- We need 200 a year of a spacer that sets the length of a hold-down spring under a heated plate.
- An M10 stainless stud hangs from the plate. The spacer goes over it, between a nut 16 across flats under the plate and a washer with a 10.5 bore at the bottom. A second nut tightens against that washer.
- The spring stands on the same washer, round the spacer, and pushes up against a sliding washer under the fixed bed. That upper seat is 102.1 below the plate's nut.
- Spring: 16 inside, 36 long when free, 26 N/mm. It must press with 210 N at the normal plate height.
- The sliding washer has a 15 bore, and the spacer passes through it.
- The plate reaches 300 °C; the spring end stays near the temperature of the bed.

The fitter can't judge 210 N by feel, so the length of this part sets it. The spring must be squeezed by 210 / 26 = 8.1 mm, to 27.9. Adding the 102.1 down to its upper seat gives a sleeve of 130. The nut is then simply tightened until the sleeve is clamped, which also locks it.

It is a sawn length of 304 tube. An error of 0.5 mm in the cut changes the force by only 13 N, so the ends need no machining beyond deburring.

The tube is 14 outside with a 1.5 wall. Its 11 bore clears the M10 stud, and the outside leaves 0.5 a side in the sliding washer and 1 a side in the spring. Both ends bear fully on nut and washer.

Stainless grows at the same rate as the stainless stud, so heat doesn't slacken the clamp. It also leads less heat down to the spring than plain steel would.

CAD program (build123d, mm):

```python
"""Hold-down sleeve."""

from build123d import *

SLEEVE_D = 14
SLEEVE_WALL = 1.5
SLEEVE_L = 130
CUT = Mode.SUBTRACT


def disc(d, z0, z1, at=((0, 0),), plane=Plane.XY, mode=Mode.ADD):
    """Round bosses between two levels of a plane."""
    with BuildSketch(plane.offset(z0)) as outline:
        with Locations(*at):
            Circle(d / 2)
    extrude(outline.sketch, z1 - z0, mode=mode)


def holes(d, z0, z1, at=((0, 0),), plane=Plane.XY):
    disc(d, z0, z1, at, plane, CUT)


with BuildPart() as p:
    disc(SLEEVE_D, 0, SLEEVE_L)
    holes(SLEEVE_D - 2 * SLEEVE_WALL, 0, SLEEVE_L)

result = p.part
```
